- Keeps eight cables from sagging onto a turning tyre just below them.
- Datum: the steering axis, y towards the drive motor; heights are measured down from the turntable's underside.
- Two cable clamps hang there at y = −70 and y = 94, each 104 mm wide, 14 mm long and 17 mm deep, with M5 screws at x = ±44 that go up through them.
- The tyre is 80 mm wide, centred at y = 0, and its top is 25 mm down.
- Between y = 64 and 84 everything passes through a notch 108 mm wide and 24 mm deep.
- The cables lie up to 14 mm down.
- Guard, cables and wheel steer together, so nothing slides along it. Dust and grit are thrown up.
- We need 80 a year.

The clamps already offer two level faces 17 mm down and four screws, so a flat sheet under both needs no brackets or bends. It is 1.5 mm thick and leaves 6.5 mm to the tyre.

It is as wide as the clamps, 104 mm, which passes the notch with 2 mm each side. It runs from y = −77 to 101, so it ends flush with the outer faces of both clamps and covers the whole run over the tyre. Four 5.5 mm holes take the clamps' own screws, whose heads lie outside the tyre's width.

Galvanised sheet needs no paint, which grit would wear off. It is laser-cut with 3 mm corners and then tumbled, because cables lie close to its edges.

The part in CadQuery (millimetres):

```python
"""Cable guard. Lies under both clamps, between the cables and the tyre.

Z points up from the guard's underside, which lies 18.5 below the turntable's; x and y are the brief's."""

import cadquery as cq

CLEARANCE = {3: 3.4, 4: 4.5, 5: 5.5, 6: 6.6, 8: 9, 10: 11, 12: 13.5, 16: 17.5}
GUARD_T = 1.5
CLAMP = (104, 14, 17)
CLAMP_SCREW = 44
TABLE_CLAMP_Y = (-70, 94)
SIDES = (-1, 1)

near, far = TABLE_CLAMP_Y
guard = (
    cq.Workplane("XY")
    .center(0, (near + far) / 2)
    .rect(CLAMP[0], far - near + CLAMP[1])
    .extrude(GUARD_T)
    .edges("|Z")
    .fillet(3)
)
holes = (
    cq.Workplane("XY")
    .pushPoints([(side * CLAMP_SCREW, y) for y in TABLE_CLAMP_Y for side in SIDES])
    .circle(CLEARANCE[5] / 2)
    .extrude(GUARD_T)
)

result = guard.cut(holes)
```
